- Base plate of a small indoor writing robot; five a year.
- Datum: underside; x from the centre plane, y rearward from the front axle, mm.
- Wheel servos below: cases x ±54 to ±88, inner ends at y 35.25 and 129.75; M2.5 threads 3 deep at x ±65, ±77, y 4, 28, 137, 161.
- Arm servo on top: same threads at x ±6, y 14, 30.
- Circuit board, 5 below: M2.5 screws at x ±42, y 38, 90.
- Battery below: 34 × 78, centre y 139; strap 16 wide at y 134.
- Rocker switch 12.7 × 19 at (−63, 87), clips behind a 2.4 panel; 16 mm stop button at (−68, 116).
- Computer on top, front face y 42, stopped by two 3 mm pins at x ±10.
- Cables anchored at (−34, 172), (27, 4); plug passes at (82.5, 45.5).
- Wheels' inner faces: x ±90.
- Loads: arm 4.1 N·m pitch, 5.2 yaw; 50 N per switch.

Nearly everything that needs a raised feature hangs below. So I print the plate in PETG with its flat top on the bed, and posts, fences and tie saddles grow from the underside in the same print.

It is 5.4 mm thick. An 8 mm countersunk screw then enters a servo by 2.6 mm of its 3 mm thread. The front is 176 mm wide, which leaves 2 mm to each wheel; the rear steps in to 164 mm.

Fences 2.4 mm high locate the wheel servos' inner corners with 0.3 mm play, and two more stop the battery's ends. The board's posts are 5 mm high, with holes for heat-set inserts.

The switch clips behind 2.4 mm, so a 17 × 26 mm recess thins the plate there. A 50 N press between the wheel servos bends the 23 mm of full thickness left in a 40 mm strip: 1,170 N·mm / 112 mm³ = 10 MPa, well within printed PETG.

The model, in build123d:

```python
"""Deck."""

from build123d import *

SERVO_L = 46.5
SERVO_D = 34
SERVO_NOSE = 11.25
SERVO_TAIL = SERVO_L - SERVO_NOSE
SIDE_ROWS, HOLE_PAIR, END_PITCH = (4, 28), 12, 16
M2_5_FREE = 2.9
LEAD_IN = 0.5  # chamfer on printed seats and bed edges
DOWEL_GRIP = 0.04
WHEELBASE = 165
DECK_T, DECK_W, DECK_REAR_W, DECK_FRONT, DECK_STEP, DECK_REAR, DECK_CORNER = 5.4, 176, 164, -4, 108, 183, 1.5
WHEEL_SERVO_X = DECK_W / 2 - SERVO_D / 2
FENCE_T, FENCE_H, FENCE_PLAY, SINK_D = 2, 2.4, 0.3, 5.6  # fences locate the servos and the battery
LEAD_SLOT_AT, LEAD_SLOT = (82.5, 45.5), (6, 12)  # passes the adapter's plug
SHOULDER_Y = 22
BOX_FRONT = 42
BOX_PIN_D = 3
BOX_PIN_PITCH = 20
SWITCH_BODY = (19, 12.7, 11)
SWITCH_AT, SWITCH_PANEL, SWITCH_RECESS, SWITCH_PLAY = (-63, 87), 2.4, (17, 26), 0.4
STOP_AT = (-68, 116)
STOP_D = 16
BATTERY, BATTERY_Y, BATTERY_PLAY = (34, 78, 26), 139, 1.5
STRAP_Y, STRAP_W, STRAP_T = 134, 16, 1.5
SADDLES, SADDLE, SADDLE_TUNNEL = ((-34, 172), (27, 4)), (5, 9, 4.2), (3, 1.8)  # anchor the computer's cord and the arm's loom
BOARD_Y = 64
BOARD_HOLES = (84, 52)
POST_D = 8
POST_H = 5
INSERT_D = 3.5
INSERT_HOLE_L = 6
UP = (Align.CENTER, Align.CENTER, Align.MIN)
DOWN = (Align.CENTER, Align.CENTER, Align.MAX)


def facing(origin, z_dir):
    return Location(Plane(origin=origin, z_dir=z_dir))


CORNERS = [(1, 0), (-1, 0), (1, WHEELBASE), (-1, WHEELBASE)]
WHEEL_SERVO_HOLES = [(s * WHEEL_SERVO_X + x * HOLE_PAIR / 2, y - row if y else row) for s, y in CORNERS for row in SIDE_ROWS for x in (1, -1)]
SHOULDER_HOLES = [(x * HOLE_PAIR / 2, SHOULDER_Y + y * END_PITCH / 2) for x in (1, -1) for y in (1, -1)]
POSTS = [(x * BOARD_HOLES[0] / 2, BOARD_Y + y * BOARD_HOLES[1] / 2) for x in (1, -1) for y in (1, -1)]
BOX_PINS = [(s * BOX_PIN_PITCH / 2, BOX_FRONT - (BOX_PIN_D + DOWEL_GRIP) / 2) for s in (1, -1)]

with BuildPart() as deck:
    with BuildSketch() as plan:
        with Locations((0, DECK_FRONT)):
            Rectangle(DECK_W, DECK_STEP - DECK_FRONT, align=(Align.CENTER, Align.MIN))
            Rectangle(DECK_REAR_W, DECK_REAR - DECK_FRONT, align=(Align.CENTER, Align.MIN))
        fillet(plan.vertices(), DECK_CORNER)
    extrude(amount=DECK_T)
    # Fences round the servos' inner corners and at the battery's ends
    back, tail = WHEEL_SERVO_X - SERVO_D / 2 - FENCE_PLAY, SERVO_TAIL + FENCE_PLAY
    with BuildSketch():
        for s, y in CORNERS:
            e = -1 if y else 1
            leg = [(back - FENCE_T, 0), (back, 0), (back, tail), (WHEEL_SERVO_X, tail), (WHEEL_SERVO_X, tail + FENCE_T), (back - FENCE_T, tail + FENCE_T)]
            Polygon(*[(s * u, y + e * v) for u, v in leg][::s * e], align=None)
        with Locations((0, BATTERY_Y)), GridLocations(0, BATTERY[1] + 2 * BATTERY_PLAY + FENCE_T, 1, 2):
            Rectangle(BATTERY[0] - 2 * FENCE_T, FENCE_T)
    extrude(amount=-FENCE_H)
    chamfer(deck.edges().group_by(Axis.Z)[0], LEAD_IN)
    # Posts for the junction board
    with Locations(*POSTS):
        Cylinder(POST_D / 2, POST_H, align=DOWN)
    with Locations(*[facing((x, y, -POST_H), (0, 0, -1)) for x, y in POSTS]):
        CounterSinkHole(INSERT_D / 2, (INSERT_D + LEAD_IN) / 2, INSERT_HOLE_L, 90)
    # The main switch snaps into a panel that is thinned from below
    with Locations(SWITCH_AT):
        Box(*SWITCH_RECESS, DECK_T - SWITCH_PANEL, align=UP, mode=Mode.SUBTRACT)
        Box(SWITCH_BODY[1] + SWITCH_PLAY, SWITCH_BODY[0] + SWITCH_PLAY, DECK_T, align=UP, mode=Mode.SUBTRACT)
    with Locations((*STOP_AT, DECK_T)):
        CounterSinkHole((STOP_D + SWITCH_PLAY) / 2, (STOP_D + SWITCH_PLAY) / 2 + LEAD_IN, DECK_T, 90)
    with Locations(*[(x, y, DECK_T) for x, y in BOX_PINS]):
        CounterSinkHole(BOX_PIN_D / 2, (BOX_PIN_D + LEAD_IN) / 2, DECK_T, 90)
    # Saddles for cable ties
    with Locations(*SADDLES):
        Box(*SADDLE, align=DOWN)
        Box(SADDLE[0], *SADDLE_TUNNEL, align=DOWN, mode=Mode.SUBTRACT)
    # Slots for the battery strap and the adapter's lead
    with BuildSketch():
        with Locations((0, STRAP_Y)), GridLocations(BATTERY[0] + STRAP_T + 1, 0, 2, 1):
            Rectangle(STRAP_T + 1, STRAP_W + 1)
        with Locations(LEAD_SLOT_AT):
            RectangleRounded(*LEAD_SLOT, 1)
    extrude(amount=DECK_T, mode=Mode.SUBTRACT)
    with Locations(*[(x, y, DECK_T) for x, y in WHEEL_SERVO_HOLES], *[facing((x, y, 0), (0, 0, -1)) for x, y in SHOULDER_HOLES]):
        CounterSinkHole(M2_5_FREE / 2, SINK_D / 2, DECK_T, 90)

result = deck.part
```
